This shaft carries the motor's rotor and ends in the pinion of the first gear stage. Datum: front face of the front ball bearing; forward is positive.

- Front bearing 15 x 32 x 9 mm, which must take 110 N of thrust both ways; rear bearing 10 x 30 x 9 mm, front face at -189.5 mm.
- Core: 17 mm bore, from -136.5 to -46.5 mm, pressed on from the rear.
- Commutator: resin hub, 15 mm bore, from -185 to -168 mm; it must hold when hot.
- Oil seal for 12 mm, from 4 to 11 mm. It is already in its casting when the shaft goes through.
- Driven wheel: 55 teeth, normal module 0.8, 20° left-hand helix, shift -0.3, from 23.2 to 34.2 mm, 28.09 mm away. Ratio 5:1.

Torque is 0.71 N m at 2,500 rpm, double at a jam. The rotor reaches about 115 °C. Make 10,000 a year.

Ratio 5:1 against 55 teeth gives an 11-tooth pinion. It is cut on the shaft itself, because a bore would leave hardly any rim. The material is 42CrMo4, turned, hobbed, hardened and ground on the bearing and seal seats.

The pinion measures 11.4 mm over its tips, less than the 12 mm seal track. But the seal's free lip is narrower than the track too, and the teeth could cut it, so the pinion goes through the fitted seal under a thin smooth sleeve, 11.5 mm inside and 11.9 mm outside. A long chamfer then opens the lip.

Behind the teeth a 7.5 mm neck lies below the 7.8 mm root circle, which lets the hob run out. It is the weakest section: at a jam 4.9 N m / 41.4 mm³ gives about 120 MPa.

Diameters fall from 18 mm toward the rear, so core, commutator and bearing all slide on from that end. The core stops at the 18 mm shoulder. The core and commutator seats are left slightly oversize and knurled, to grip the hub when it is hot. A plain commutator seat of 15.03 mm would not hold: by 115 °C the resin bore outgrows the steel by about 0.03 mm, all of its press. So this seat is knurled to 15.08 mm over the crests, which leaves about 0.05 mm of bite. The program draws each knurl as a round of the diameter over its crests.

The front bearing sits between the 18 mm shoulder and a circlip groove, which take thrust both ways.

CAD program (CadQuery, mm):

```python
"""Armature shaft.

z runs forward along the shaft; z = 0 lies 21.2 mm in front of the front bearing's front face.
Values named _X count from a plane 83.5 mm in front of that face.
"""

import math
import cadquery as cq

BALL_FIT = 0.01
CASE_DEPTH = 63
JOINT_GAP = 0.5
ADAPTER_X = -CASE_DEPTH - JOINT_GAP
END_PLAY = 0.2
WASHER_T = 1
BACKLASH = 0.06
MODULE, TEETH, SHIFT, HELIX, PINION_Z0, PINION_Z1 = 0.8, 11, 0.3, 20, 1, 14
CENTRE_DEPTH = 2.5
CENTRE_ANGLE = 60
EDGE = 0.4
RELIEF_W = 0.8
RELIEF_DEPTH = 0.2
GEARS_X = ADAPTER_X + WASHER_T + END_PLAY
FRONT_BALL_BORE = 15
REAR_BALL_BORE = 10
BALL_W = 9
FRONT_BALL_X = -83.5
REAR_BALL_X = -273
SHAFT_CLIP_GROOVE = 14.3
SHAFT_CLIP_SLOT = 1.1
MOTOR_SEAL_BORE = 12
MOTOR_SEAL_X = -79.5
SEAL_FLOOR_T = 1.5
NECK_D, NECK_L, SEAL_LEAD, ARMATURE_D, WAIST_D, KNURL = 7.5, 8, (0.9, 2.5), 18, 16, 0.08
CORE_X = -220
CORE_L = 90
CORE_BORE = 17
COMM_X = -268.5
COMM_L = 21
COMM_BORE = 15


def tan(degrees):
    return math.tan(math.radians(degrees))


def polar(r, angle):
    return r * math.cos(math.radians(angle)), r * math.sin(math.radians(angle))


PITCH_R = MODULE * TEETH / math.cos(math.radians(HELIX)) / 2
TIP_D = 2 * (PITCH_R + MODULE * (1 + SHIFT))

START = REAR_BALL_X - BALL_W - EDGE - GEARS_X
LEAD = (EDGE, EDGE)
# diameter, end, ground, lead (across, along)
STEPS = [
    (REAR_BALL_BORE + BALL_FIT, REAR_BALL_X - GEARS_X, True, LEAD),
    (COMM_BORE + KNURL, COMM_X + COMM_L - GEARS_X, False, LEAD),  # over the crests of the knurl, which holds the commutator's resin hub when it is hot
    (WAIST_D, CORE_X - GEARS_X, False, LEAD),
    (CORE_BORE + KNURL, CORE_X + CORE_L - GEARS_X, False, LEAD),
    (ARMATURE_D, FRONT_BALL_X - BALL_W - GEARS_X, False, LEAD),
    (FRONT_BALL_BORE + BALL_FIT, MOTOR_SEAL_X - SEAL_FLOOR_T - GEARS_X, True, LEAD),
    (MOTOR_SEAL_BORE, PINION_Z0 - NECK_L, True, SEAL_LEAD),
    (NECK_D, PINION_Z0, False, LEAD),
    (TIP_D, PINION_Z1, False, LEAD),
]


def shaft_profile():
    """(r, z) along a stepped shaft with chamfered edges."""
    radii = [0, *(d / 2 for d, *_ in STEPS), 0]
    points, z = [], START
    for (_, to, _, lead), before, r, after in zip(STEPS, radii, radii[1:], radii[2:]):
        for at, way, other, (across, along) in ((z, 1, before, LEAD), (to, -1, after, lead)):
            low = r - across if r - other > 1.5 * across else other
            points += [(low, at), (r, at + way * (r - low) * along / across)][::way] if other < r else [(r, at)]
        z = to
    return [p for p, q in zip(points, [None, *points]) if p != q]


def shaft_grooves():
    """The shaft's own grooves, and a grinding relief where a ground step meets a shoulder."""
    grooves = [(SHAFT_CLIP_GROOVE, FRONT_BALL_X - GEARS_X, FRONT_BALL_X - GEARS_X + SHAFT_CLIP_SLOT)]
    for (d, to, ground, _), (next_d, _, next_ground, _) in zip(STEPS, STEPS[1:]):
        low_d, low_ground, way = (d, ground, -1) if d < next_d else (next_d, next_ground, 1)
        if low_ground and abs(d - next_d) > 4 * EDGE:
            grooves.append((low_d - 2 * RELIEF_DEPTH, *sorted((to, to + way * RELIEF_W))))
    return grooves


def turned():
    body = (
        cq.Workplane("XZ")
        .polyline([(0, START), *shaft_profile(), (0, PINION_Z1)])
        .close()
        .revolve(360, (0, 0, 0), (0, 1, 0))
    )
    for d, z0, z1 in shaft_grooves():
        ring = (
            cq.Workplane("XZ")
            .moveTo(d, (z0 + z1) / 2)
            .rect(d, z1 - z0)
            .revolve(360, (0, 0, 0), (0, 1, 0))
        )
        body = body.cut(ring)
    for end, way in ((START, 1), (PINION_Z1, -1)):
        centre = cq.Solid.makeCone(
            CENTRE_DEPTH * tan(CENTRE_ANGLE / 2), 0, CENTRE_DEPTH,
            cq.Vector(0, 0, end), cq.Vector(0, 0, way),
        )
        body = body.cut(cq.Workplane(obj=centre))
    return body


def tooth_gap():
    """The room between two involute teeth; at PINION_Z0 a tooth is centred on +x."""
    slope = tan(20) / math.cos(math.radians(HELIX))
    base, root, top = PITCH_R / math.hypot(1, slope), PITCH_R - MODULE * (1.25 - SHIFT), TIP_D / 2 + MODULE / 10
    involute = lambda t: t - math.atan(t)
    half_tooth = (math.pi / 2 + 2 * SHIFT * tan(20)) / TEETH - BACKLASH / (2 * PITCH_R) + involute(slope)
    half_gap = lambda at: 180 / TEETH - math.degrees(half_tooth - involute(math.sqrt(max((at / base) ** 2 - 1, 0))))
    foot = root + MODULE / 4
    flanks = [[polar(at, 180 / TEETH + side * half_gap(at)) for at in (foot + (top - foot) * k / 5 for k in range(6))] for side in (-1, 1)]
    width = PINION_Z1 - PINION_Z0
    return (
        cq.Workplane("XY", origin=(0, 0, PINION_Z0))
        .spline(flanks[0])
        .threePointArc(polar(top, 180 / TEETH), flanks[1][-1])
        .spline(flanks[1][::-1])
        .threePointArc(polar(root, 180 / TEETH), flanks[0][0])
        .close()
        .twistExtrude(width, math.degrees(width * tan(HELIX) / PITCH_R))
    )


part = turned()
gap = tooth_gap()
for k in range(TEETH):
    part = part.cut(gap.rotate((0, 0, 0), (0, 0, 1), 360 * k / TEETH))

result = part
```
